The operator's switches on a mower sit on a cover that bridges the gap between a bulkhead and the rear panel. Take the bulkhead's rear face as datum: the panel's rear face is 115 mm behind it. The side walls are 600 mm over their outer faces. Between the two plates their tops are 486 mm above ground, but near the bulkhead they fall to about 450 mm. The bulkhead's own top is at 468 mm. Fixing points lie 458 mm up: M5 threads in the panel at the middle and 250 mm to each side, and clearance holes in the bulkhead 100 mm to each side. The cover carries an emergency stop (22 mm, guard 70 mm wide), a pilot lamp (22 mm, 29 mm wide), an aerial (12 mm stud, 46 mm wide) and a rocker switch (cut-out 22 x 28.5 mm, 26 mm wide). A hand may hit the stop with 200 N. It stands in the rain; 500 a year.

A U of 2 mm DC01, cut flat and folded twice, closes the gap. It is 117 mm deep, so its rear leg laps outside the panel and its front leg lies against the bulkhead. The walls close its ends.

A 200 N blow in the middle of the 113 mm span gives 5,650 N mm. Counting a strip as wide as the cover is deep, less the 22.3 mm hole, the stress is about 90 MPa, so the top needs no rib.

The fittings stand in one row with at least 18 mm between neighbours, and the stop is clear of the rocker for a gloved hand. Both legs reach down to 446 mm to take the screws. Toward the ends, from 210 mm off the middle, the front leg is only 30 mm deep. It stops at 458 mm, so it laps the bulkhead by 10 mm and still clears the walls, which are at about 450 mm there. A leg 12 mm deep would stop 8 mm above the bulkhead's top, and a slot 87 mm long would let rain splash in at each end. The rear top edge has an outside radius of 10 mm.

CAD program (build123d, mm):

```python
"""Console. x counts from the middle, y toward the rear and z from the ground; the bulkhead's rear face lies at y = 283."""

import math
from build123d import *

SHEET = 2
CLEAR = {3: 3.4, 4: 4.5, 5: 5.5, 6: 6.6, 8: 9, 10: 11, 12: 13}  # clearance holes
BODY_X = 300  # outer face of a side wall
TAIL_Y = 398
CONSOLE_Y, CONSOLE_Z, CONSOLE_R, CONSOLE_BACK, CONSOLE_LIP = 283, 488, 8, 42, 30
FITTING_Y, ROCKER_X, SIGNAL_X, STOP_X, AERIAL_X = 345, -246, -186, -98, -22
PANEL_HOLE = 22.3
AERIAL_HOLE = 12.3
ROCKER_CUT = (28.5, 22)
CONSOLE_SCREWS, CONSOLE_FRONT_SCREWS = ([(x, 458) for x in row] for row in ((-250, 0, 250), (-100, 100)))
CLINCH_D = {4: 5.4, 5: 6.4}


def run(corners):
    """Lines and arcs through corners (u, v) or (u, v, radius); the first and last stay sharp."""
    points = [Vector(*c[:2]) for c in corners]
    edges, at = [], points[0]
    for before, point, after, corner in zip(points, points[1:], points[2:], corners[1:]):
        r = corner[2] if len(corner) > 2 else 0
        a, b = (before - point).normalized(), (after - point).normalized()
        half = math.acos(a.dot(b)) / 2
        start, end = point + a * (r / math.tan(half)), point + b * (r / math.tan(half))
        if (start - at).length > 1e-6:
            edges.append(Edge.make_line(at, start))
        if r:
            edges.append(Edge.make_three_point_arc(start, point + (a + b).normalized() * (r / math.sin(half) - r), end))
        at = end
    return edges + ([Edge.make_line(at, points[-1])] if (points[-1] - at).length > 1e-6 else [])


def upright(face):
    return face if face.normal_at().Z > 0 else -face


def outline(*corners):
    """A closed outline through corners (u, v) or (u, v, radius)."""
    middle = tuple((a + b) / 2 for a, b in zip(corners[0][:2], corners[-1][:2]))
    edges = run([middle, *corners, middle])
    return upright(Face(Wire([Edge.make_line(edges[-1] @ 0, edges[0] @ 1), *edges[1:-1]])))


def faces_of(corners, t):
    """Both faces of a sheet that lies to the left of the corners; their third number is the inside radius."""
    points = [Vector(*c[:2]) for c in corners]
    ways = [(b - a).normalized() for a, b in zip(points, points[1:])]
    near, far = [], []
    for point, corner, a, b in zip(points, corners, ways[:1] + ways, ways + ways[-1:]):
        other = point + Vector(-a.Y - b.Y, a.X + b.X) * (t / (1 + a.dot(b)))
        r = corner[2] if len(corner) > 2 else 0
        radii = (0, 0) if not r else (r + t, r) if a.cross(b).Z > 0 else (r, r + t)
        near.append((point.X, point.Y, radii[0]))
        far.append((other.X, other.Y, radii[1]))
    return near, far


def bent(t, *corners):
    """Section of a bent sheet."""
    near, far = faces_of(corners, t)
    return upright(Face(Wire([*run(near), *run(far), *(Edge.make_line(near[k][:2], far[k][:2]) for k in (0, -1))])))


def across(y):
    """A plane at y with x and z as its axes; it extrudes toward -y."""
    return Plane.XZ.offset(-y)


back, low, deep_x = TAIL_Y + SHEET, CONSOLE_Z - CONSOLE_BACK, 210
with BuildPart() as console:
    with BuildSketch(Plane.YZ):
        add(bent(SHEET, (back, low), (back, CONSOLE_Z, CONSOLE_R), (CONSOLE_Y, CONSOLE_Z, SHEET), (CONSOLE_Y, low)))
    extrude(amount=BODY_X, both=True)
    with BuildSketch(across(CONSOLE_Y + SHEET)):
        add(outline((deep_x, low), (BODY_X, low), (BODY_X, CONSOLE_Z - CONSOLE_LIP), (deep_x, CONSOLE_Z - CONSOLE_LIP, 5)))  # the ends clear the walls and lap the bulkhead
        mirror(about=Plane.YZ)
        with Locations(*CONSOLE_FRONT_SCREWS):
            Circle(CLINCH_D[5] / 2)
    extrude(amount=SHEET, mode=Mode.SUBTRACT)
    with BuildSketch(across(back)):
        with Locations(*CONSOLE_SCREWS):
            Circle(CLEAR[5] / 2)
    extrude(amount=SHEET, mode=Mode.SUBTRACT)
    with BuildSketch(Plane.XY.offset(CONSOLE_Z)):
        with Locations((SIGNAL_X, FITTING_Y), (STOP_X, FITTING_Y)):
            Circle(PANEL_HOLE / 2)
        with Locations((AERIAL_X, FITTING_Y)):
            Circle(AERIAL_HOLE / 2)
        with Locations((ROCKER_X, FITTING_Y)):
            Rectangle(*ROCKER_CUT, rotation=90)
    extrude(amount=-SHEET, mode=Mode.SUBTRACT)

result = console.part
```
